A dispenser's pump head, about 20 N, rides up and down on one guide, and this part ties the head together. From the middle of the pump's rotor, with y along its axis to the rear, the pump body meets it at y 61, with M4 screws at x ±15.5, z 0 and 3 mm dowels at (8, 13) and (-8, -13).

The pump motor (0.5 N m, 22 mm pilot, M3 threads 4.6 mm deep on a 31 mm square) seats at y 95. Its 16 mm coupling lies between y 62 and 82, with set screws at y 66 and 78 that are tightened from above. The guide's carriage, 27 mm wide, also seats at y 95, centred at x 35.5, z -6, with M3 threads 3.5 mm deep on a 20 mm square. A vertical lead screw at x 35.5, y 83.5 lifts up to 90 N through a flange nut with a 10.2 mm body, seated at z 9 and held by two M3 screws in 3.5 mm flange holes, 8 mm in front of and behind the lead screw's axis. The hood's front wall stands before the wing from x 41.5 outward, and reaches back to y 70.3. Yearly need: 1,000.

Motor and carriage share the plane y 95, so one milled face seats both and keeps the motor's axis square to the lift. The part is 6061 aluminium, anodised: a 44 x 42 mm body for the motor, and a wing beside it for carriage and nut.

A 22.2 mm bore runs right through. It centres the motor's pilot and clears the coupling by 3 mm all round. Two 4.5 mm holes from the top reach the set screws.

Counterbores set the screw lengths. They leave 16 mm under the motor's M3 x 20 screws, which then enter 4 mm of the 4.6 available, and 13 mm under the carriage's M3 x 16 screws, which enter 3 of 3.5. The nut's bore of 10.8 mm lets it find the screw's line before it is tightened.

The part in build123d (millimetres):

```python
"""Lift block. Carries pump body, motor, lift nut and carriage"""

from build123d import *

Y = Vector(0, 1, 0)
Z = Vector(0, 0, 1)
CUT = Mode.SUBTRACT
BLOCK_Y = 61
MOTOR_Y = 95
CHEEK_SCREWS = [(-15.5, 0), (15.5, 0)]
CHEEK_DOWELS = [(8, 13), (-8, -13)]
COUPLING_SCREWS = (66, 78)
WING_Y, WING_TOP, LIFT_NUT, LIFT_CARRIAGE = 72, 9, (35.5, 83.5), (35.5, -6)
NUT_BORE = 10.8  # the nut floats 0.25 each way, as far as its flange's screw holes let it, and is tightened with the head run down near the lead screw's motor


def square(pitch):
    return [(a * pitch / 2, b * pitch / 2) for a in (-1, 1) for b in (-1, 1)]


def facing(point, normal):
    return Plane(Vector(point), z_dir=normal).location


def block(x0, x1, y0, y1, z0, z1, mode=Mode.ADD):
    with Locations(((x0 + x1) / 2, (y0 + y1) / 2, (z0 + z1) / 2)):
        Box(abs(x1 - x0), abs(y1 - y0), abs(z1 - z0), mode=mode)


def drill(points, along, *steps):
    """Holes at the points, in steps of (diameter, depth)."""
    for d, depth in steps:
        with Locations(*[facing(p, along) for p in points]):
            Cylinder(d / 2, depth, align=(Align.CENTER, Align.CENTER, Align.MIN), mode=CUT)


with BuildPart() as part:
    block(-22, 22, BLOCK_Y, MOTOR_Y, -21, 21)
    block(22, 52, WING_Y, MOTOR_Y, -21, WING_TOP)
    drill([(0, BLOCK_Y, 0)], Y, (22.2, 34))
    drill([(x, BLOCK_Y, z) for x, z in square(31)], Y, (3.4, 34), (6.5, 18))
    drill([(x, BLOCK_Y, z) for x, z in CHEEK_SCREWS], Y, (4, 13))
    drill([(x, BLOCK_Y, z) for x, z in CHEEK_DOWELS], Y, (3.02, 7))
    drill([(LIFT_CARRIAGE[0] + x, WING_Y, LIFT_CARRIAGE[1] + z) for x, z in square(20)], Y, (3.4, 23), (6, 10))
    drill([(0, y, 21) for y in COUPLING_SCREWS], -Z, (4.5, 21))
    drill([(*LIFT_NUT, WING_TOP)], -Z, (NUT_BORE, 30))
    drill([(LIFT_NUT[0], LIFT_NUT[1] + y, WING_TOP) for y in (-8, 8)], -Z, (3, 9.5))

result = part.part
```
